This part closes the gear room of a model-yacht winch servo and carries the servo on its tray. Datum: centre of the seam with the body, Z up, X toward the lead.

- Seam 40.1 × 19.8 mm. Body pegs 1.57 mm, 2 high, at (3.3, 7.8) and (−5.3, −7.8). Body screws 2 mm, at (±17.7, ±7.5), tips at Z 6.1. Body lips 0.5 mm high, from 1.3 to 2.25 mm inside the outline, between the screws and clear of the pegs.
- Output shaft at X 10, journal 5.99. Bearing 6 × 10 × 2.5 with underside at Z 8.05, and a 5.8 × 1 O-ring above it.
- Gear-pin bushes 3.53 × 2 long at X −0.8 and −9.8, undersides at Z 7.85.
- Clear wheels of 16.6 mm on the shaft up to Z 4.9, 13.9 mm at X −0.8 up to Z 7.65 and 9.4 mm at X −9.8 up to Z 4.9.
- Mounting face at Z 0; rubber mounts for 4.9 mm holes on 49.8 × 9.
- Drum cover: four 1.6 mm holes on a 16 mm circle round the shaft, at Z 14.
- Label 11.2 × 15.6 × 0.15 mm, sunk into the roof at X −7.4.
- Line pull 69 N at Z 16.7; 152 N on the bearing.
- Spray. 10,000 a year.

One moulding in PA6-GF30 puts the bearing seat, bush seats, ears and cover bosses in fixed relation, and 10,000 a year pays for the mould. Everything inside opens toward the seam, with 1.2 mm walls and 0.5° of draft on the sides.

The ears are 2.4 mm thick. With the line pulling sideways, each mount takes 69 × 16.7 / 9 / 2 = 64 N, 4.8 mm from the ear's root. Over half the ear's width that is about 33 MPa, which this nylon carries.

The bearing's outer ring is pressed into a 9.95 mm seat; 152 N over 10 × 2.5 mm is only 6 MPa. Above it a 7.65 mm gland leaves 0.83 mm beside the journal, so the 1 mm O-ring is squeezed by 17 %. At the seam with the body, bare nylon faces held by four corner screws let spray creep in, so a 0.5 mm bead of one-part polyurethane sealant goes all round the 1.2 mm rim before the case is screwed together. It passes inside the four screws, whose ways are open from below, on the 0.85 mm of face between each pilot's mouth and the gear room. The screws are driven while it is wet, so the faces still close and the bearing and bushes keep their heights. Whoever opens the case later has to cut the seam and seal it afresh. Silicone won't do, as its vapour fouls the brushes of the servo's motor and the potentiometer. Peg holes of 1.6 mm give 0.03 mm of play, which keeps the shaft and pins in line with the body. Pilots of 1.7 mm let the screws form their own thread.

The model, in FreeCAD:

```python
"""Top case. Z runs up from the servo's underside, so the seam, Z 0 in the brief, is at HIGH_SEAM = 26.8 here."""

import math
import FreeCAD as App
import Part
from FreeCAD import Vector

LENGTH, WIDTH = 40.5, 20.2  # of the body at its foot, LOW_SEAM, where the draft starts
DRAFT = 0.5
WALL = 1.2
TOP_CORNER_R = 0.5
EDGE_R = 0.3
LOW_SEAM, HIGH_SEAM, SHOULDER, ROOF, TURRET_TOP, CAP_TOP = 5.0, 26.8, 35.5, 38.0, 39.0, 39.2
EAR_SPAN, EAR_THICK, EAR_END_W, EAR_R = 58.0, 2.4, 19.4, 1.8
EAR_HOLE, EAR_PITCH = 4.9, (49.8, 9.0)  # standard-size servo tray, rubber mounts
NOTCH_R, NOTCH_DEEP = 4.6, 1.4
ROOF_W, ROOF_R, RAMP_FOOT, RAMP_TOP = 17.2, 9.7, -16.4, -14.6
ROOF_EDGE_R, RAMP_EDGE_R = 0.5, 0.8
TERRACE_W, TERRACE_END, TERRACE_HIGH = 18.7, -19.6, 0.25  # the low step round the label deck
TURRET_D, CAP_D, SHAFT_HOLE = 13.0, 11.4, 6.2
BOSS_CIRCLE, BOSS_D, BOSS_HOLE, BOSS_TOP, BOSS_DEEP = 16.0, 3.65, 1.6, 40.8, 3.0  # for the drum cover
LABEL_X = -7.4
LABEL_SIZE = (11.2, 15.6)
LABEL_R = 0.6
LABEL_SUNK = 0.2
SCREW_PITCH = (35.4, 15.0)
DECK = 23.3
TOP_COLUMN_R = 2.0
INSIDE_R = 0.3
PEGS = [(3.3, 7.8), (-5.3, -7.8)]
PEG_D = 1.6
PEG_BOSS = 3.3
SCREW_PILOT = 1.7
LEAD_IN = 0.3
END_PLAY = 0.15
GEAR_GAP = 0.55
FIRST_PINION, SECOND_WHEEL = (0.3, 15, 0.3), (0.3, 45, -0.3)
THIRD_PINION, OUTPUT_WHEEL = (0.4, 14, 0.3), (0.4, 40, -0.3)
FIRST_FACE, SECOND_FACE, OUTPUT_FACE, THIRD_FACE = 1.2, 1.5, 4.0, 2.2
STUB_PROUD = 0.05
BUSH_SEAT = 3.5
BUSH_LONG = 2.0
BUSH_BOSS = 5.3
FUZZ = (1e-7, 1e-6, 1e-5, 1e-4, 1e-3)  # tolerances for the booleans, tightest first


def centres(pinion, wheel):
    return pinion[0] * (pinion[1] + wheel[1]) / 2


OUTPUT_X = 10.0
MIDDLE_X = OUTPUT_X - centres(THIRD_PINION, OUTPUT_WHEEL)
FAR_X = MIDDLE_X - centres(FIRST_PINION, SECOND_WHEEL)
FIRST_Z = DECK + 0.3
SECOND_Z = FIRST_Z + FIRST_FACE + GEAR_GAP
FIRST_PINION_TOP = SECOND_Z + SECOND_FACE + GEAR_GAP
OUTPUT_Z = FIRST_PINION_TOP + 0.3
THIRD_Z = OUTPUT_Z + OUTPUT_FACE + GEAR_GAP
PINION_TOP = THIRD_Z + THIRD_FACE + STUB_PROUD
BUSH_Z = PINION_TOP + END_PLAY
BEARING_D = 10.0
BEARING_W = 2.5
BEARING_RELIEF = 8.8
BEARING_BOSS = 12.4
SEAT_D = BEARING_D - 0.05
UPPER_BEARING_Z = BUSH_Z + 0.2
GLAND_D = 7.65
GLAND_TOP = CAP_TOP - 0.6


def polar(r, angle, about=(0, 0)):
    return about[0] + r * math.cos(math.radians(angle)), about[1] + r * math.sin(math.radians(angle))


OUTPUT_AT = (OUTPUT_X, 0)
MIDDLE_AT = (MIDDLE_X, 0)
FAR_AT = (FAR_X, 0)
CASE_SCREWS = [(x * SCREW_PITCH[0] / 2, y * SCREW_PITCH[1] / 2) for x in (1, -1) for y in (1, -1)]
DRUM_BOSSES = [polar(BOSS_CIRCLE / 2, angle, OUTPUT_AT) for angle in range(0, 360, 90)]


def first_sound(shapes, low, high):
    """The first valid shape with a volume between low and high, or else the first with such a volume."""
    spare = None
    for shape in shapes:
        if low < shape.Volume < high:
            if shape.isValid():
                return shape
            if spare is None:
                spare = shape
    if spare is None:
        raise ValueError("the boolean gives no sound solid")
    return spare


def join(shape, tools):
    most = shape.Volume + sum(tool.Volume for tool in tools)
    return first_sound((shape.fuse(tools, fuzz).removeSplitter() for fuzz in FUZZ), shape.Volume + 1e-4, most + 1e-3)


def carve(shape, tools):
    least = shape.Volume - sum(tool.Volume for tool in tools)
    return first_sound((shape.cut(tools, fuzz) for fuzz in FUZZ), least - 1e-3, shape.Volume - 1e-4)


def outline(corners, z, inset=0.0):
    """A closed wire at z, counterclockwise round corners (x, y, r, start, end), moved inward by inset.

    Each corner is an arc about x, y whose outward normal turns from start to end; r is negative
    for a hollow arc and 0 for a sharp corner."""
    runs = []
    for x, y, r, start, end in corners:
        middle = (start + end) / 2
        if r:
            runs.append([Vector(*polar(r - inset, angle, (x, y)), z) for angle in (start, middle, end)])
        else:
            mitre = inset / math.cos(math.radians((end - start) / 2))
            runs.append([Vector(*polar(-mitre, middle, (x, y)), z)])
    edges = []
    for run, following in zip(runs, runs[1:] + runs[:1]):
        if len(run) == 3:
            edges.append(Part.Arc(*run).toShape())
        if run[-1].distanceToPoint(following[0]) > 1e-6:
            edges.append(Part.LineSegment(run[-1], following[0]).toShape())
    return Part.Wire(edges)


def edges_at(shape, z):
    return [e for e in shape.Edges if e.BoundBox.ZMin > z - 0.01 and e.BoundBox.ZMax < z + 0.01]


def rise(corners, z0, z1, lean=0.0, end_r=0.0):
    """A solid on an outline from z0 to z1, narrowing by the draft angle "lean", with the far end rounded by end_r."""
    inset = abs(z1 - z0) * math.tan(math.radians(lean))
    feature = Part.makeLoft([outline(corners, z0), outline(corners, z1, inset)], True, True)
    if end_r:
        feature = feature.makeFillet(end_r, edges_at(feature, z1))
    return feature


def pads(size, r, place=(0, 0)):
    corners = []
    for x, y, start in ((1, 1, 0), (-1, 1, 90), (-1, -1, 180), (1, -1, 270)):
        corners.append((place[0] + x * (size[0] / 2 - r), place[1] + y * (size[1] / 2 - r), r, start, start + 90))
    return corners


def post(d, places, z0, z1, lean=0.0):
    """Round bosses or cored holes, d across at z0, that narrow by the draft angle "lean" toward z1."""
    high, way = abs(z1 - z0), Vector(0, 0, 1 if z1 > z0 else -1)
    if lean:
        end = d / 2 - high * math.tan(math.radians(lean))
        return [Part.makeCone(d / 2, end, high, Vector(x, y, z0), way) for x, y in places]
    return [Part.makeCylinder(d / 2, high, Vector(x, y, z0), way) for x, y in places]


def lead_in(d, places, z, way, size=LEAD_IN):
    """Chamfers the mouths of holes that start at z and run up (way = 1) or down."""
    return post(d + 2 * size, places, z, z + way * (size + 0.1), 45)


def case_size(z, inset=0.0):
    less = 2 * (inset + abs(z - LOW_SEAM) * math.tan(math.radians(DRAFT)))
    return LENGTH - less, WIDTH - less


def room(z, inset, column_r):
    """The inside of the case at z, with a screw column in each corner."""
    half_x, half_y = (size / 2 for size in case_size(z, inset))
    screw_x, screw_y = SCREW_PITCH[0] / 2, SCREW_PITCH[1] / 2
    half = [
        (half_x, screw_y - column_r, 0, 0, 90),
        (screw_x, screw_y, -column_r, 90, 0),
        (screw_x - column_r, half_y, 0, 0, 90),
        (column_r - screw_x, half_y, 0, 90, 180),
        (-screw_x, screw_y, -column_r, 180, 90),
        (-half_x, screw_y - column_r, 0, 90, 180),
    ]
    return half + [(-x, -y, r, start + 180, end + 180) for x, y, r, start, end in half]


def ears():
    root_x, root_y = (size / 2 for size in case_size(HIGH_SEAM))
    root_x -= TOP_CORNER_R
    root_y -= 0.0005  # just inside the wall
    root_deep = 3.0
    end_x, end_y = EAR_SPAN / 2, EAR_END_W / 2
    side = math.degrees(math.atan2(end_x - root_x, root_y - end_y))  # normal of the slightly slanted side
    corner_x, corner_y = polar(-EAR_R / math.cos(math.radians(side / 2)), side / 2, (end_x, end_y))
    notch_x = end_x + NOTCH_R - NOTCH_DEEP
    lip_r = 1.0
    lip_x = end_x - lip_r
    lip_y = math.sqrt((NOTCH_R + lip_r) ** 2 - (notch_x - lip_x) ** 2)
    lip = math.degrees(math.atan2(lip_y, notch_x - lip_x))
    plan = [
        (root_x, -root_y, 0, -135, -side),
        (corner_x, -corner_y, EAR_R, -side, 0),
        (lip_x, -lip_y, lip_r, 0, lip),
        (notch_x, 0, -NOTCH_R, lip, -lip),
        (lip_x, lip_y, lip_r, -lip, 0),
        (corner_x, corner_y, EAR_R, 0, side),
        (root_x, root_y, 0, side, 135),
        (root_x - root_deep, root_y - root_deep, 0, 135, 180),
        (root_x - root_deep, root_deep - root_y, 0, 180, 225),
    ]
    plate = rise(plan, HIGH_SEAM, HIGH_SEAM + EAR_THICK, DRAFT, EDGE_R)
    holes = [(EAR_PITCH[0] / 2, y * EAR_PITCH[1] / 2) for y in (1, -1)]
    plate = carve(plate, post(EAR_HOLE, holes, HIGH_SEAM + EAR_THICK, HIGH_SEAM, 1))
    return [plate, plate.rotated(Vector(0, 0, 0), Vector(0, 0, 1), 180)]


def roof():
    foot = SHOULDER - 2 * EDGE_R
    slope = (RAMP_TOP - RAMP_FOOT) / (ROOF - SHOULDER)
    neck_r = 1.0
    neck_y = ROOF_W / 2 + neck_r
    neck_x = OUTPUT_X - math.sqrt((ROOF_R + neck_r) ** 2 - neck_y ** 2)
    neck = math.degrees(math.atan2(neck_y, neck_x - OUTPUT_X))
    plan = [
        (OUTPUT_X, 0, ROOF_R, -neck, neck),
        (neck_x, neck_y, -neck_r, neck, 90),
        (RAMP_FOOT - 2, ROOF_W / 2, 0, 90, 180),
        (RAMP_FOOT - 2, -ROOF_W / 2, 0, 180, 270),
        (neck_x, -neck_y, -neck_r, 270, 360 - neck),
    ]
    deck = rise(plan, foot, ROOF, 1)
    low, high = foot - 1, ROOF + 1
    ramp = Part.makePolygon([
        Vector(-LENGTH, -WIDTH, low),
        Vector(RAMP_TOP + slope * (low - ROOF), -WIDTH, low),
        Vector(RAMP_TOP + slope * (high - ROOF), -WIDTH, high),
        Vector(-LENGTH, -WIDTH, high),
        Vector(-LENGTH, -WIDTH, low),
    ])
    deck = carve(deck, [Part.Face(ramp).extrude(Vector(0, 2 * WIDTH, 0))])
    deck = deck.makeFillet(RAMP_EDGE_R, [min(edges_at(deck, ROOF), key=lambda e: e.CenterOfMass.x)])
    # The round runs on along the tangent edges, down both sides of the ramp
    return deck.makeFillet(ROOF_EDGE_R, [max(edges_at(deck, ROOF), key=lambda e: e.CenterOfMass.x)])


def turret():
    r = 0.5
    arm_x, arm_y = (BOSS_CIRCLE + 0.6) / 2, (BOSS_D - 0.2) / 2
    neck_y = arm_y + r
    neck_x = math.sqrt((TURRET_D / 2 + r) ** 2 - neck_y ** 2)
    neck = math.degrees(math.atan2(neck_y, neck_x))
    arm = [
        (arm_x - r, r - arm_y, r, -90, 0),
        (arm_x - r, arm_y - r, r, 0, 90),
        (neck_x, neck_y, -r, 90, neck),
        (0, 0, TURRET_D / 2, neck, 90 - neck),
        (neck_y, neck_x, -r, 90 - neck, 0),
    ]
    plan = []
    for turn, c, s in ((0, 1, 0), (90, 0, 1), (180, -1, 0), (270, 0, -1)):
        for x, y, corner_r, start, end in arm:
            plan.append((OUTPUT_X + x * c - y * s, x * s + y * c, corner_r, start + turn, end + turn))
    hub = rise(plan, ROOF - EDGE_R, TURRET_TOP, 1, EDGE_R)
    cap = post(CAP_D, [OUTPUT_AT], TURRET_TOP, CAP_TOP, 30)
    bosses = post(BOSS_D, DRUM_BOSSES, SHOULDER - EDGE_R, BOSS_TOP, DRAFT)
    hub = join(hub, cap + bosses)
    return hub.makeFillet(0.2, edges_at(hub, BOSS_TOP))


seat_top = UPPER_BEARING_Z + BEARING_W
case = rise(pads(case_size(HIGH_SEAM), TOP_CORNER_R), HIGH_SEAM, SHOULDER, DRAFT, EDGE_R)
terrace = rise(pads((OUTPUT_X - TERRACE_END, TERRACE_W), TOP_CORNER_R, ((OUTPUT_X + TERRACE_END) / 2, 0)), SHOULDER - EDGE_R, SHOULDER + TERRACE_HIGH, 1, 0.2)
case = join(case, [terrace])
case = join(case, ears())
# The drum bosses swallow the spot where the roof just grazes the rounded edge of the shoulder
case = join(case, [join(roof(), [turret()])])
case = carve(case, [rise(pads([size + 0.2 for size in LABEL_SIZE], LABEL_R + 0.1, (LABEL_X, 0)), ROOF - LABEL_SUNK, ROOF)])
case = carve(case, post(BOSS_HOLE, DRUM_BOSSES, BOSS_TOP, BOSS_TOP - BOSS_DEEP, DRAFT))
case = carve(case, lead_in(BOSS_HOLE, DRUM_BOSSES, BOSS_TOP, -1, 0.15))

# Gear room, peg holes, bearing seat, the O-ring's gland and bush seats
# The rim stays flat for the seam's sealant, which passes inside the screws
gear_room = rise(room(HIGH_SEAM, WALL, TOP_COLUMN_R), HIGH_SEAM, SHOULDER - WALL, DRAFT, INSIDE_R)
attic_foot = SHOULDER - WALL - 2 * INSIDE_R
attic_long = OUTPUT_X - RAMP_TOP - 0.4
attic = post(2 * (ROOF_R - WALL - 0.1), [OUTPUT_AT], attic_foot, ROOF - WALL, 1)[0]
attic.rotate(Vector(OUTPUT_X, 0, 0), Vector(0, 0, 1), 180)  # keeps the cone's seam out of the wall
attic = join(attic, [rise(pads((attic_long, ROOF_W - 2 * WALL), 0, (OUTPUT_X - attic_long / 2, 0)), attic_foot, ROOF - WALL, 1)])
attic = attic.makeFillet(INSIDE_R, edges_at(attic, ROOF - WALL))
case = carve(case, [join(gear_room, [attic])])

trim_z = SHOULDER - WALL / 2
trims = [Part.makeBox(LENGTH, WIDTH, ROOF - trim_z, Vector(-LENGTH / 2, y, trim_z)) for y in ((ROOF_W - WALL) / 2, -(ROOF_W - WALL) / 2 - WIDTH)]
case = join(case, [carve(boss, trims) for boss in post(PEG_BOSS, PEGS, ROOF - WALL, HIGH_SEAM, DRAFT)])
case = join(case, post(BEARING_BOSS, [OUTPUT_AT], ROOF - WALL, UPPER_BEARING_Z, 1))
case = join(case, post(BUSH_BOSS, [MIDDLE_AT, FAR_AT], ROOF - WALL, UPPER_BEARING_Z, 1))

for holes in (
    post(PEG_D, PEGS, HIGH_SEAM, SHOULDER - WALL, DRAFT),
    lead_in(PEG_D, PEGS, HIGH_SEAM, 1, 0.2),
    post(SEAT_D, [OUTPUT_AT], UPPER_BEARING_Z, seat_top),
    post(BEARING_RELIEF, [OUTPUT_AT], seat_top, seat_top + 0.1),
    post(GLAND_D, [OUTPUT_AT], seat_top, GLAND_TOP),
    post(SHAFT_HOLE, [OUTPUT_AT], seat_top, CAP_TOP),
    lead_in(SEAT_D, [OUTPUT_AT], UPPER_BEARING_Z, 1),
    lead_in(GLAND_D, [OUTPUT_AT], seat_top + 0.1, 1, 0.15),
    post(BUSH_SEAT, [MIDDLE_AT, FAR_AT], UPPER_BEARING_Z, BUSH_Z + BUSH_LONG),
    lead_in(BUSH_SEAT, [MIDDLE_AT, FAR_AT], UPPER_BEARING_Z, 1, 0.15),
    post(SCREW_PILOT, CASE_SCREWS, HIGH_SEAM, SHOULDER - WALL, DRAFT),
    lead_in(SCREW_PILOT, CASE_SCREWS, HIGH_SEAM, 1),
):
    case = carve(case, holes)

result = case.removeSplitter()
Part.show(result)
```
